Behind a submerged arc welding lathe stands a sheet wall. Its panels end level with the middle of a horizontal tube, and above that line spatter and glare still get over. Design the piece that carries the wall on upward and leans over toward the work.

Heights are from the panels' top edge, which is 2,050 above the floor, and depths from the plane in which the panels touch the tube:
- the tube's flat front face goes on 42 above the edge;
- a curtain tube runs along overhead, its underside at 750;
- an air hose hangs 390 in front.

Each piece covers one 2,500 panel. It carries only itself and the odd knock, in heat and hot spatter. Ten a year.

A plain folded sheet does this. I take 4 mm S235, laser cut and bent on the brake: spatter does not burn through it, and it can be stitch welded to the tube from behind.

The first 90 mm stand upright. Of these, 42 lie flat on the tube for the weld and the bend comes clear above it. The sheet then leans forward 140 over the next 510, about 15° from upright, so what strikes it falls back on the work's side.

A free edge 2,500 long would wave, so the top has a 50 mm lip bent square, back toward the wall. That puts the top about 615 up, well under the curtain tube, and the front far short of the hose. The bends have a 6 mm inside radius. One hood weighs about 52 kg and goes on above head height, where 26 kg each is too much for two people: the crane lifts it, and holds it until it is tacked. This is done before the curtain tube goes up, which would be in the rope's way.

The part in FreeCAD (millimetres):

```python
"""Wall hood. y is the height above the panels' top edge, and z runs along the wall.

x = 0 is the middle of the upright sheet, 2 in front of the tube's face; the work is toward -x.
"""

import FreeCAD as App
import Part
from FreeCAD import Vector

Z = Vector(0, 0, 1)
WALL_T = 4
WALL_L = 2500
HOOD_FOLD = [(0, 0), (0, 90), (-140, 600), (-90, 614)]


def bend_radius(thickness):
    return 1.5 * thickness


def beside(line, distance):
    """The corners of a line that runs parallel to this one, on its left."""
    points = [Vector(*p, 0) for p in line]
    normals = [Z.cross(b - a).normalize() for a, b in zip(points, points[1:])]
    pairs = zip([normals[0], *normals], [*normals, normals[-1]])
    return [p + (a + b) * (distance / (1 + a.dot(b))) for p, (a, b) in zip(points, pairs)]


def folded(line, thickness, length):
    """A sheet folded along this middle line."""
    left, right = beside(line, thickness / 2), beside(line, -thickness / 2)
    radius = bend_radius(thickness)
    corners = [*right, *left[::-1]]
    shape = Part.Face(Part.makePolygon([*corners, corners[0]])).extrude(Z * length)
    for k in range(1, len(line) - 1):
        a, b, c = (Vector(*p, 0) for p in line[k - 1:k + 2])
        inner, outer = (left[k], right[k]) if (b - a).cross(c - b).z > 0 else (right[k], left[k])
        for corner, r in ((inner, radius), (outer, radius + thickness)):
            middle = corner + Z * (length / 2)
            edges = [e for e in shape.Edges if e.CenterOfMass.distanceToPoint(middle) < 0.001]
            shape = shape.makeFillet(r, edges)
    return shape


line = HOOD_FOLD
thickness = WALL_T
length = WALL_L

result = folded(line, thickness, length)
Part.show(result)
```
